A robot's torso is swayed by an upright gearmotor behind a wooden beam. This part carries the motor. One a year.

- Datum: the beam's rear face at its underside, middle of its length. The beam is 36 mm high.
- Screws into the beam: 3.5 mm, at heights 9 and 27 mm, 30 mm to each side.
- Motor: 45 mm in diameter, 90 mm long, its end edges chamfered 2 mm, shaft up. Its top face is at height 41 mm, with a 26 mm pilot and four M4 threads on a 35 mm circle.
- A bought saddle strap, 12 mm wide, with two M4 bolts 60 mm apart, is to steady the motor's lower half. The bolts need nuts behind.
- The wheel on the shaft starts at height 48 mm, and its cord pulls at 65 mm.
- Peak load: 12 N·m about the shaft and 207 N sideways from the cord.
- Indoors.

The motor's face has the threads, so it should hang from a shelf; the beam offers only a vertical face. One folded plate joins the two. I use 2 mm galvanised steel, laser-cut and bent once.

The shelf lies on the motor's top face, 5 mm below the wheel. It has a 26.3 mm hole for the pilot and four 4.5 mm holes. At 12 N·m each face screw carries 12 / (4 × 0.0175) = 171 N. The motor's axis is 24.5 mm from the beam, so its case just touches the 2 mm back plate.

The cord pulls about 23 mm above the shelf and tries to tip the motor. The back plate therefore runs down below the beam to take the saddle 12 mm under it, where the nuts are free. Over that 54 mm the saddle holds against 207 × 23 / 54 = 88 N. The plate is 72 mm wide, 6 mm past the screws on each side. Two more holes lie between the saddle's.

The model, in CadQuery:

```python
"""Sway plate. Hangs behind the sway beam, x up from 9 mm above the beam's underside, z rearward from its rear face; the motor's face is screwed under its shelf, and a saddle steadies the motor's lower half."""

import math
import cadquery as cq

BOTH = (1, -1)
SHEET = 2
M4_HOLE = 4.5
CLEAR = {2.9: 3.4, 3: 3.5, 3.5: 4, 4: 4.5}
DRIVE_D = 45
DRIVE_NOSE = 32
SADDLE_SCREW = 30
SADDLE_EAR = 36
SWAY_SADDLE = -21
SWAY_PLATE_LOW = -33
SWAY_PLATE_HOLES = 10
SWAY_PLATE_SCREWS, SWAY_PILOT, SWAY_PCD = (0, 18), 26, 35  # the motor's face has four M4 holes round its pilot

SWAY_FACE_HOLES = [(a * SWAY_PCD / math.sqrt(8), b * SWAY_PCD / math.sqrt(8)) for a in BOTH for b in BOTH]

axis = SHEET + DRIVE_D / 2

# the bent sheet, drawn from the side
part = (
    cq.Workplane("XZ")
    .moveTo(SWAY_PLATE_LOW, 0)
    .lineTo(DRIVE_NOSE - SHEET, 0)
    .tangentArcPoint((DRIVE_NOSE + SHEET, 2 * SHEET), relative=False)
    .lineTo(DRIVE_NOSE + SHEET, 2 * axis)
    .lineTo(DRIVE_NOSE, 2 * axis)
    .lineTo(DRIVE_NOSE, 2 * SHEET)
    .tangentArcPoint((DRIVE_NOSE - SHEET, SHEET), relative=False)
    .lineTo(SWAY_PLATE_LOW, SHEET)
    .close()
    .extrude(SADDLE_EAR, both=True)
)

# the motor's pilot and face screws, through the shelf
part = (
    part.copyWorkplane(cq.Workplane("YZ", origin=(DRIVE_NOSE + SHEET, 0, axis)))
    .pushPoints([(0, 0)])
    .hole(SWAY_PILOT + 0.3)
    .pushPoints(SWAY_FACE_HOLES)
    .hole(M4_HOLE)
)

# the beam's and the saddle's screws, through the plate
part = (
    part.copyWorkplane(cq.Workplane("XY", origin=(0, 0, SHEET)))
    .pushPoints([(x, s * SADDLE_SCREW) for x in SWAY_PLATE_SCREWS for s in BOTH])
    .hole(CLEAR[3.5])
    .pushPoints([(SWAY_SADDLE, s * y) for y in (SADDLE_SCREW, SWAY_PLATE_HOLES) for s in BOTH])
    .hole(M4_HOLE)
)

result = part
```
